- Side wall of the box that leads hot gas over a furnace's water-cooled coils. The box has one on the left and one on the right.
- Datum: the box's centre; x sideways, y along the gas flow, z up.
- Top and bottom sheets, 3 thick, have outer faces at z ±310. End sheets, 3 thick, have theirs at y ±260. All are 600 wide in x and are joined to this part.
- Four coils slide in from the side. Their end plates, each 99.8 wide, 599.8 high and 4 thick, stand side by side at x 303 to 307 and must close the wall.
- Two support arms, 60 wide and 16 thick, are fixed to it at y ±230, z 0. They are bolted down at x 690.
- The whole exchanger weighs an estimated 160 kg, on four arms.
- Vacuum, then gas at 2 bar absolute.
- 40 a year.

The coils bring their own end plates, so this wall is only a frame. Its opening is 400 × 602 mm, which takes the four plates edge to edge with 2.2 mm to spare over the height. Hardly any gas therefore leaves the box there, and each coil slides in from the side.

An opening 600 mm high would leave only 0.2 mm. Laser-cutting 10 mm plate holds about ±0.2 mm over this height, and welding the box pulls the frame further, so the 0.2 mm could be used up and a coil might not go in. The further 2 mm are room for both. The gaps come to 2.2 × 400 = 880 mm² over the height and 0.8 × 600 = 480 mm² over the width, together 1,360 mm², under 0.6% of the opening.

The arms decide the thickness. Each carries 160 × 9.81 / 4 = 392 N, bolted 380 mm out from the wall: 149 N m. This acts at mid-height on an upright bar of the frame, and half goes up and half down. Counting the bar alone, 60 mm wide and 10 mm thick, that gives 74,500 / 1,000 = 75 MPa. In 3 mm sheet like the rest of the box the same sum gives over 800 MPa, far past yield.

The uprights are 60 mm wide, as wide as the arms, so that these are welded on over their full width. The bars above and below the opening are 9 mm high.

Stainless steel stays clean in the vacuum without paint. The frame is flat and is laser-cut from one plate.

CAD program (CadQuery, mm):

```python
"""Casing side, drawn lying flat.

x here is the brief's y, and y here is the brief's z. The thickness, z here,
runs along the brief's x: from 300 to 310 on the right wall, -310 to -300 on the left.
"""

import cadquery as cq

EXCHANGER_LENGTH = 520
EXCHANGER_SIZE = 620
CASING_SIDE = 10
FIN_TUBE_PITCH = 100
COILS = 4
COIL_PASSES = 6
COIL_ROOM = 2  # added to the opening's height, for the errors of cutting and welding

result = (
    cq.Workplane("XY")
    .rect(EXCHANGER_LENGTH, EXCHANGER_SIZE)
    .rect(COILS * FIN_TUBE_PITCH, COIL_PASSES * FIN_TUBE_PITCH + COIL_ROOM)
    .extrude(CASING_SIDE)
)
```
